A 33 g model airplane lands and takes off on two small wheels, on grass or hard floors. Each runs loose on a 0.8 mm steel wire, between a fixed collar and a fixed cap, both 4 mm across, whose faces stand 3.5 mm apart. The wheel may be up to 20 mm in diameter. A hard landing puts 1.65 N on it, straight up from the ground. It should roll easily without oil and weigh as little as it can, because the whole airplane must stay under 40 g. 200,000 wheels a year.

Polypropylene runs on steel without oil, so the wheel needs no bush. The bore is 1.0 mm on the 0.8 mm wire. At a diameter of 16 mm, a friction coefficient of 0.3 at the bore costs only 0.3 × 0.5 / 8 = 1.9% of the load in rolling drag.

A tyre section of 2 × 1.8 mm with round edges, four round spokes of 1.3 mm and a 4 mm hub come to about 0.16 g, half of what a solid disc would weigh. If one spoke took the full 1.65 N, it would see 1.2 MPa.

The hub is 3.1 mm long in all, which leaves 0.4 mm of play between collar and cap. On the outer side it ends in a neck 2.8 mm across, so it rubs on the cap at a small radius. The mould parts through the middle of the tyre and splits the round spokes in half, so no slides are needed.

The model, in build123d:

```python
"""Wheel. +z points outboard."""

from build123d import *

WHEEL_D = 16
TYRE_W = 1.8
TYRE_H = 2
WHEEL_BORE = 1
HUB_D, HUB_IN, HUB_OUT, NECK_D, NECK_L = 4, 1, 1.4, 2.8, 0.7  # the hub reaches so far in and out from the tyre's middle, and ends in a neck
SPOKES, SPOKE_D = 4, 1.3

bore, hub, neck = WHEEL_BORE / 2, HUB_D / 2, NECK_D / 2
with BuildPart() as wheel:
    with BuildSketch(Plane.XZ):
        with Locations((WHEEL_D / 2 - TYRE_H / 2, 0)):
            RectangleRounded(TYRE_H, TYRE_W, TYRE_W / 2 - 0.01)
        Polygon((bore + 0.3, -HUB_IN), (hub - 0.2, -HUB_IN), (hub, 0.2 - HUB_IN), (hub, HUB_OUT - 0.3), (hub - 0.3, HUB_OUT), (neck, HUB_OUT),
                (neck - 0.1, HUB_OUT + NECK_L), (bore, HUB_OUT + NECK_L), (bore, 0.3 - HUB_IN), align=None)
    revolve(axis=Axis.Z)
    with PolarLocations((WHEEL_D - TYRE_H) / 4 + 0.6, SPOKES, 45):
        Cylinder(SPOKE_D / 2, (WHEEL_D - TYRE_H) / 2 - 1.2, rotation=(0, 90, 0))

result = wheel.part
```
